We need a hand lever that turns the dumper's high/low range shaft. The shaft is 19.05 mm in diameter, runs across the machine and has a 9.6 mm cross hole; an M6 set screw in the shaft's end clamps whatever goes through. Take the shaft's centre as datum, with y forward and z up.

The lever swings 8 degrees each way. It rises through a notch in the engine deck, 16 mm wide, closed at y = +43 and open to the rear at y = -12, whose top is at z = 132. Its whole sweep must stay inside that notch. The hand end should stand 40 to 60 mm above the deck and take a push-on rubber cap for 9.5 mm rod. Allow a 100 N pull at the tip. It gets wet and is handled with gritty gloves. 400 a year.

The cross hole and the cap both suit a 9.525 mm rod, so the lever is one S355 rod with a single bend, zinc plated. Nothing is welded or machined on it.

It starts 12 mm below the shaft's centre, so the set screw bears on rod that passes right through. It rises straight to z = 42, then leans 10 degrees forward to its tip at z = 182, 50 mm above the deck. The lean centres the sweep in the notch: at deck level the rod moves about 19 mm each way, and stays about 3 mm off the closed end and 4 mm inside the open one. A straight rod would swing out of the notch's rear.

A 100 N pull bends it most where it leaves the shaft: 100 × 172 / 85 = 202 MPa, under the 355 MPa yield. The 25.4 mm bend radius is over two and a half diameters, easy for the bender.

CAD program (FreeCAD, mm):

```python
"""Range lever. The shaft's centre, the brief's datum, lies at y = -498, z = 258 here."""

import math

import FreeCAD as App
import Part
from FreeCAD import Vector

RANGE = (-498, 258)
RANGE_ROD = 9.525
RANGE_KNEE, RANGE_TIP = (RANGE[0], 300), (-473, 440)
r = 25.4
d = RANGE_ROD

# the bend at the knee, tangent to both straights
bend = math.atan2(RANGE_TIP[0] - RANGE_KNEE[0], RANGE_TIP[1] - RANGE_KNEE[1])
setback = r * math.tan(bend / 2)

start = Vector(0, RANGE[0], RANGE[1] - 12)
bend_start = Vector(0, RANGE_KNEE[0], RANGE_KNEE[1] - setback)
bend_middle = bend_start + Vector(
    0, r * (1 - math.cos(bend / 2)), r * math.sin(bend / 2)
)
bend_end = Vector(
    0,
    RANGE_KNEE[0] + setback * math.sin(bend),
    RANGE_KNEE[1] + setback * math.cos(bend),
)
tip = Vector(0, *RANGE_TIP)

path = Part.Wire(
    [
        Part.LineSegment(start, bend_start).toShape(),
        Part.Arc(bend_start, bend_middle, bend_end).toShape(),
        Part.LineSegment(bend_end, tip).toShape(),
    ]
)

profile = Part.Wire(Part.makeCircle(d / 2, start, Vector(0, 0, 1)))
result = path.makePipeShell([profile], True, False)
Part.show(result)
```
